The front hood of an inspection machine needs its left side closed. The hood's skin is 2 mm steel, bent to a profile.

Datum: the hood's lower front corner, x to the rear, z up.
- Skin profile: a bottom lip at z = 0 from x = 26 forward to the front, upright front to z = 701, a 12° slope, a crown of 500 mm radius, then level at z = 757 back to x = 347. Its bends have 4 mm outside radius.
- The side must lie flush with the cabinet wall. Its rear edge follows the parting from (28.5, 0) to (347, 733).
- When shut, the hood rests there on a magnet 80 x 12 x 3 mm, which lies 1 to 13 mm in from the outer face.
- A gas spring pushes up with about 350 N at (263, 627), 57 mm inside, on a lug with a 140 x 80 mm base.

Painted, indoors. 150 a year.

I use 2 mm DC01, the same kind of steel as the skin, so the two weld and paint as one. Laser cutting gives the long curved outline without a tool.

The cheek lies over the end of the skin, so its outline repeats the skin's outside, with 4 mm at the two bends and 500 mm at the crown. The seam then follows one edge.

The leaning rear edge is free and would flutter, so it gets the only flange, 13 mm deep. That depth reaches the magnet's inner edge, 13 mm in from the outer face, and beside the bend gives it 9 mm of flat steel to hold. The flange stops 8 mm short at each end.

The gas spring's offset makes 350 N x 57 mm = 20 N m. Spread by the lug over 80 mm of height, that is a pair of forces of 250 N on the sheet, so I leave the area flat and add no rib.

The part in build123d (millimetres):

```python
"""Left cheek."""

import math
from functools import cache
from build123d import *

ROOF = 1695
GAP = 3
SHEET = 2
HEM = 13
HOOD_X, HOOD_DROP, HOOD_LEAN, STEP_Z = 350, 25, 23.5, 935  # the parting of hood and side panel
STEP_X = HOOD_X - (ROOF - HOOD_DROP - STEP_Z) * math.tan(math.radians(HOOD_LEAN))
CROWN_FLAT, CROWN_R, CROWN_FALL = 29, 500, 12  # the hood's top: level length, radius, degrees


def rounded(corners, radii):
    """A plane face with straight sides; radii gives the radius at the corners of those numbers."""
    with BuildSketch() as shape:
        with BuildLine():
            Polyline(*corners, close=True)
        make_face()
        for k, radius in radii.items():
            fillet(shape.vertices().sort_by_distance(corners[k])[0], radius)
    return shape.face()


def folded(plane, side, corners, t, flanges, radii=None):
    """A sheet with its outer face on the plane and square flanges toward that side (1 or -1), inside radius t.

    corners: the outline over the flanges, counter-clockwise. flanges: side number -> depth, or (depth, set-back at its start, at its end)."""
    points, normal = [Vector(*c) for c in corners], Vector(0, 0, side)
    ways = [(b - a).normalized() for a, b in zip(points, points[1:] + points[:1])]
    inward = [Vector(-w.Y, w.X) for w in ways]
    flat = []
    for k, point in enumerate(points):
        before, after = (point + inward[i] * (2 * t * (i % len(points) in flanges)) for i in (k - 1, k))
        flat.append(before + ways[k - 1] * ((after - before).dot(inward[k]) / ways[k - 1].dot(inward[k])))
    extrude(plane * rounded(flat, radii or {}), amount=t, dir=plane.z_dir * side)
    for k, flange in flanges.items():
        depth, first, last = flange if isinstance(flange, tuple) else (flange, 0, 0)
        start, end = flat[k] + ways[k] * first, flat[(k + 1) % len(flat)] - ways[k] * last
        across = Plane(start, x_dir=-inward[k], z_dir=(-inward[k]).cross(normal))
        with BuildSketch() as bend:
            with Locations((0, 2 * t)):
                Circle(2 * t)
                Circle(t, mode=Mode.SUBTRACT)
            Rectangle(2 * t, 2 * t, align=Align.MIN, mode=Mode.INTERSECT)
            with Locations((t, 2 * t)):
                Rectangle(t, depth - 2 * t, align=Align.MIN)
        extrude(plane * (across * bend.face()), amount=(end - start).length, dir=plane.from_local_coords(ways[k]) - plane.origin)


HOOD_Z = STEP_Z + GAP
HOOD_H, HOOD_BACK = ROOF - HOOD_Z, HOOD_X - GAP
CROWN_X = HOOD_BACK - CROWN_FLAT - CROWN_R * math.tan(math.radians(CROWN_FALL / 2))
BROW = HOOD_H - CROWN_X * math.tan(math.radians(CROWN_FALL))


@cache
def make_left_cheek():
    lean = math.radians(HOOD_LEAN)
    foot = STEP_X + GAP * math.tan(lean) - GAP / math.cos(lean)
    outline = [(0, 0), (foot, 0), (HOOD_BACK, (HOOD_BACK - foot) / math.tan(lean)), (HOOD_BACK, HOOD_H), (CROWN_X, HOOD_H), (0, BROW)]
    with BuildPart() as cheek:
        folded(Plane.XZ, 1, outline, SHEET, {1: (HEM, 8, 8)}, {0: 2 * SHEET, 4: CROWN_R, 5: 2 * SHEET})
    return cheek.part


result = make_left_cheek()
```
